At the top of a breaker's arc chute, one metal plate must catch the arc from the opened contact arm's nose, so that all but a short stretch of it burns between plates. The datum is the centre of the plate's place; "forward" is toward the vent.

- Two insulating walls, 1.5 mm thick and 21.2 mm long, stand 26.4 mm apart.
- Each has one slot, 4.8 × 1.35 mm, to hold the plate. The right one is centred 4.5 mm forward, the left one 4.5 mm back.
- The arm is 6 mm thick and swings up on the middle line. Its nose sweeps a radius of 50.7 mm about an axis 50.4 mm behind the datum and 18.3 mm below it. It must never touch the plate.
- The arc carries up to 25 kA for a moment, in either direction.
- 50,000 plates a year.

The arc jumps most readily to the nearest metal, so the plate must come close to the arm's nose without being hit. At the plate's level the nose reaches √(50.7² − 18.3²) = 47.3 mm from its axis, which is 3.1 mm behind the datum. A pointed tongue ends 1.3 mm behind the datum, 1.8 mm further forward. The gap is smallest at the tongue's lower edge, 17.7 mm above the axis: √(49.1² + 17.7²) − 50.7 = 1.5 mm.

Round the tongue a notch lets the arm through. It is 10 mm wide at its mouth and 8.8 mm at its inner corners, so the 6 mm arm has at least 1.4 mm on each side.

The plate is blanked from 1.2 mm DC01 steel, which is cheap and stands the arc's heat for the moment it burns. Nickel plating keeps rust away. A plain tab on each side passes through its wall's slot and is staked outside, so no screws are needed. The tabs are offset as the slots are.

The part in FreeCAD (millimetres):

```python
"""Top runner. A tongue in its notch takes the arc off the open arm's nose.

Drawn with its tabs staked; staked = False gives the plate as blanked, with plain tabs that pass the slots."""

import math
import FreeCAD as App
import Part
from FreeCAD import Vector

SPLITTER_T, SPLITTER_W, SPLITTER_L, SPLITTER_TAB, TAB_OFFSET = 1.2, 26.4, 20.8, 4.5, 4.5
CHUTE_T = 1.5


def outline(corners):
    """A face through corners (x, y, radius of this corner)."""
    points = [Vector(x, y, 0) for x, y, r in corners]
    edges = []
    last = points[-1]
    bends = []
    for i, (x, y, r) in enumerate(corners):
        point = points[i]
        back = (points[i - 1] - point).normalize()
        ahead = (points[(i + 1) % len(points)] - point).normalize()
        half_angle = back.getAngle(ahead) / 2
        setback = r / math.tan(half_angle)
        middle = point + (back + ahead).normalize() * (r / math.sin(half_angle) - r)
        bends.append((point + back * setback, middle, point + ahead * setback, r))

    last = bends[-1][2]
    for start, middle, stop, r in bends:
        edges.append(Part.LineSegment(last, start).toShape())
        if r:
            edges.append(Part.Arc(start, middle, stop).toShape())
        last = stop
    return Part.Face(Part.Wire(edges))


staked = True
notch = ((4.4, 2, 1), (0, -1.8, 1.5))

side, end, half, spread, head = SPLITTER_W / 2, SPLITTER_L / 2, SPLITTER_TAB / 2, 0.5, 0.8
wall = side + CHUTE_T
tip = ([(wall, -half), (wall, -half - spread), (wall + head, -half - spread), (wall + head, half + spread), (wall, half + spread), (wall, half)]
       if staked else [(wall + head * (1 + spread / half), y) for y in (-half, half)])
edge = [(side, -end, 1), *[(x, y + TAB_OFFSET, 0) for x, y in [(side, -half), *tip, (side, half)]], (side, end, 1)]
(x, y, radius), root = notch
face = outline([*edge, *[(-x, -y, r) for x, y, r in edge], (-5, -end, 1), (-x, y, radius), root, (x, y, radius), (5, -end, 1)])
splitter = face.translated(Vector(0, 0, -SPLITTER_T / 2)).extrude(Vector(0, 0, SPLITTER_T))

result = splitter
Part.show(result)
```
